Two of these hold a rocking jaw plate to the web of a punch holder, each against a pull of 8.1 kN. From the web's face, which is the datum, an M10 thread runs 24 mm through the web. The plate occupies 11 to 24 mm on the other side, with a hole 17.5 mm wide up to 15 mm and 14 mm wide from there to 20.9 mm, where a ball seat of 10 mm radius begins, and tilts up to 3.6° about the seat's centre, 28 mm out. A washer with a 12.2 mm bore and 17 mm outside lies in the seat with its ball face; its flat must be held exactly 25.5 mm from the web, without squeezing the plate. A spring of 13.4 mm inside diameter hangs round the part. The head lies open in front of the plate; a key can reach the threaded end through the web, by way of a 7 mm hole in the plate behind it. With 1,500 holders a year, 3,000 are needed.

A shoulder bolt fixes the washer's height by its own length: a 12 mm shank, 25.5 mm long, is tightened onto the web, and the plate stays free to rock. The shank leaves 1 mm all round in the 14 mm hole, where the tilt takes 13 x sin 3.6° = 0.8 mm, and fits inside the spring.

The M10 end is 20 mm long, within the 24 mm web. A relief of 7.8 mm behind the shoulder lets the thread run out and the shoulder seat. It is the weakest section: 8,100 N / 47.8 mm² = 170 MPa, against 750 MPa yield for tempered 42CrMo4.

The head is 16 mm across and 2.5 mm high, with 8,100 / (π x 12 x 2.5) = 86 MPa of shear. It needs no drive, because the 5 mm socket sits in the threaded tip, 5 mm deep with 1 mm of chip room. The bolt is turned from bar, and its socket is broached.

The model, in FreeCAD:

```python
"""Pivot bolt.

z = 0 is the underside of the head, and z points away from the web, whose face is at z = -25.5.
WEB_X, FRONT_X, FRONT_FACE and BALL_X are measured from the middle of the web's thickness.
"""

import math

import FreeCAD as App
import Part
from FreeCAD import Vector

EDGE = 0.6
PITCH = {2.5: 0.45, 3: 0.5, 5: 0.8, 10: 1.5, 16: 2, 18: 4, 27: 1.5}
BOLT = 10
CHIP_ROOM = 1  # under a broached socket
NECK_D, NECK_L = 7.8, 2  # relief between an M10 thread and its shoulder
WEB_X = 12
FRONT_X = 20.3
PLATE_T = 15.7
BALL_OUT = 4
FRONT_FACE = FRONT_X + PLATE_T
BALL_X = FRONT_FACE + BALL_OUT
PIVOT_HEAD_H = 2.5
PIVOT = (16, PIVOT_HEAD_H, 12, BALL_X - PIVOT_HEAD_H - WEB_X, 20)
TIP_SOCKET, TIP_SOCKET_DEPTH = 5, 5


def hexagon(across_flats, length):
    radius = across_flats / 2 / math.cos(math.radians(30))
    corners = [
        Vector(radius * math.cos(math.radians(a)), radius * math.sin(math.radians(a)), 0)
        for a in range(0, 360, 60)
    ]
    return Part.Face(Part.makePolygon(corners + corners[:1])).extrude(Vector(0, 0, length))


def lead(d):
    """The chamfer at the start of a thread."""
    return round(0.65 * PITCH[d], 1)


def shoulder_bolt(head_d, head_h, shank_d, shank_l, end_l):
    """Tightened onto its shoulder by a socket in the tip."""
    tip = -shank_l - end_l
    profile = [
        Vector(0, 0, tip),
        Vector(BOLT / 2 - lead(BOLT), 0, tip),
        Vector(BOLT / 2, 0, tip + lead(BOLT)),
        Vector(BOLT / 2, 0, -shank_l - NECK_L),
        Vector(NECK_D / 2, 0, -shank_l - NECK_L),
        Vector(NECK_D / 2, 0, -shank_l),
        Vector(shank_d / 2, 0, -shank_l),
        Vector(shank_d / 2, 0, 0),
        Vector(head_d / 2, 0, 0),
        Vector(head_d / 2, 0, head_h - EDGE),
        Vector(head_d / 2 - EDGE, 0, head_h),
        Vector(0, 0, head_h),
    ]
    face = Part.Face(Part.makePolygon(profile + profile[:1]))
    bolt = face.revolve(Vector(0, 0, 0), Vector(0, 0, 1), 360)

    socket = hexagon(TIP_SOCKET, TIP_SOCKET_DEPTH).translated(Vector(0, 0, tip))
    bolt = bolt.cut(socket).removeSplitter()
    depth = TIP_SOCKET_DEPTH + CHIP_ROOM
    drill = Part.makeCylinder(TIP_SOCKET / 2, 2 * depth, Vector(0, 0, tip - depth))
    return bolt.cut(drill).removeSplitter()


result = shoulder_bolt(*PIVOT)
Part.show(result)
```
